On a classroom robot bench, workpiece stations stand above the table on uprights, and 300 of these are needed a year. Two carry a shelf whose underside is 262 mm above the table. They stand on the table 368 mm apart, each with an angle bracket behind it that takes an M6 screw 20 mm up, and a sign fixes to the same rear face by M6 screws 66 and 236 mm up. The third stands on a round foot and carries a single nest, also 262 mm above its own lower end. Shelf, foot and nest each use one M8 screw on the upright's axis, which enters it by up to 18 mm. A wrong program can press the arm down on one upright with 1.1 kN.

One part can do all three jobs if both ends are alike and the rear face takes screws at any height. That points to 30 x 30 slotted profile in 6063-T6, sawn to 262 mm. Its slots accept M6 slot nuts, so bracket and sign need no drilled holes and can be shifted when fitted.

The core is tapped M8 at both ends, 24 mm deep, which leaves 6 mm beyond the longest screw. The saw cuts set the height and squareness of the shelf, so they are the faces to watch.

Strength doesn't decide the size. The section has about 400 mm² of metal, so 1.1 kN gives under 3 MPa. Sawing and tapping are the only operations, and no tooling is needed.

CAD program (CadQuery, mm):

```python
"""Upright."""

import cadquery as cq

TAP_DRILL = {3: 2.5, 4: 3.3, 5: 4.2, 6: 5, 8: 6.8}
BAR = 30  # 30 x 30 profile, slot 8
SLOT = [(4.1, 0), (4.1, 2.2), (8.25, 2.2), (8.25, 5), (4.25, 9)]  # half width, depth
PORT_THREAD = 24
UPRIGHT_L = 262


def slot_points(x, top):
    return [(x + w, top - d) for w, d in SLOT] + [(x - w, top - d) for w, d in reversed(SLOT)]


def bar(length):
    body = cq.Workplane("XY").rect(BAR, BAR).extrude(length).edges("|Z").fillet(2)
    slot = cq.Workplane("XY").polyline(slot_points(0, BAR / 2)).close().extrude(length)
    for angle in (0, 90, 180, 270):
        body = body.cut(slot.rotate((0, 0, 0), (0, 0, 1), angle))
    return body.faces(">Z").workplane(origin=(0, 0, 0)).hole(TAP_DRILL[8])


def tap_ports(body):
    for end in (">Z", "<Z"):
        body = body.faces(end).workplane(origin=(0, 0, 0)).hole(8, PORT_THREAD)
    return body


length = UPRIGHT_L

result = tap_ports(bar(length))
```
